Grease around a gripper's pinion is kept in by this cover, which must come off for service. It lies in a 32 mm H9 pocket, with its outer face, taken as zero, against a bore circlip; inward, a 14 mm shim loaded with 25 N by a wave washer rests at 3.3, and a fixed 7.97 mm axle ends at 1.4. Two 14 mm racks cross the pocket, with their surfaces from 2.3 inward and 20 mm of free width between them. Nothing else loads it, and 2,000 are needed a year.

The racks decide the shape. A full disc 3.3 thick would hit them, so the rim is only 1.5 thick and passes 0.8 under them, while an 18 mm boss rises between them to carry the shim.

The boss has an 8 mm bore that fits over the axle's end. Its floor is 1.1 thick, which leaves 0.3 to the axle. The wave washer can then always press the cover onto its circlip, and the axle never does.

The rim is 31.9 across, close enough to the 32 mm pocket to hold grease and loose enough to slide out. But nothing can take hold of a plain cover for service: its outer face lies 2.7 deep in the pocket, with a gap of only 0.05 around it. So an M3 thread runs through the middle of the floor. Once the circlip is out, a screw there pushes against the axle's end and then serves as a handle; the screw stays out in use, and the axle's close fit in the bore keeps the grease from the hole.

The floor gives the thread only two turns, so it has no lead-in to shorten it. Even if grease sealed the rim, the outside air could hold the cover with no more than 0.1 N/mm² on 804 mm², or 80 N. On some 8 mm² of thread that is 10 N/mm² of shear, and 6061-T6 bears about 160. With 25 N as the only load in use, strength asks for nothing more. The cover is turned from 6061-T6 bar and anodised.

The part in CadQuery (millimetres):

```python
"""Pinion cover."""

import cadquery as cq

RACK_Z = 12
LEAD = 0.3  # lead-in on bores and spigots
CLIP_T = 1.2
RECESS_FREE = 1.5
PINION_W = 10
AXLE_D = 8
WAVE_HIGH = 0.6
SHIM_T = 0.2
LID_D, LID_RIM, LID_BOSS_D, LID_FLOOR = 31.9, 1.5, 18, 1.1
PULLER_M = 3  # M3 x 0.5 for a puller screw; no lead-in, so that the floor leaves it two turns
PINION_Z = RACK_Z - PINION_W / 2
LID_Z = RECESS_FREE + CLIP_T
LID_L = PINION_Z - WAVE_HIGH - 2 * SHIM_T - LID_Z

lid = (
    cq.Workplane("XY")
    .circle(LID_D / 2)
    .extrude(LID_RIM)
    .faces(">Z")
    .edges()
    .chamfer(LEAD)
    .faces(">Z")
    .workplane()
    .circle(LID_BOSS_D / 2)
    .extrude(LID_L - LID_RIM)
    # The puller's thread, at its major diameter, through the floor
    .faces(">Z")
    .workplane()
    .cboreHole(PULLER_M, AXLE_D, LID_L - LID_FLOOR)
    .faces(">Z")
    .edges()
    .chamfer(LEAD)
)

result = lid
```
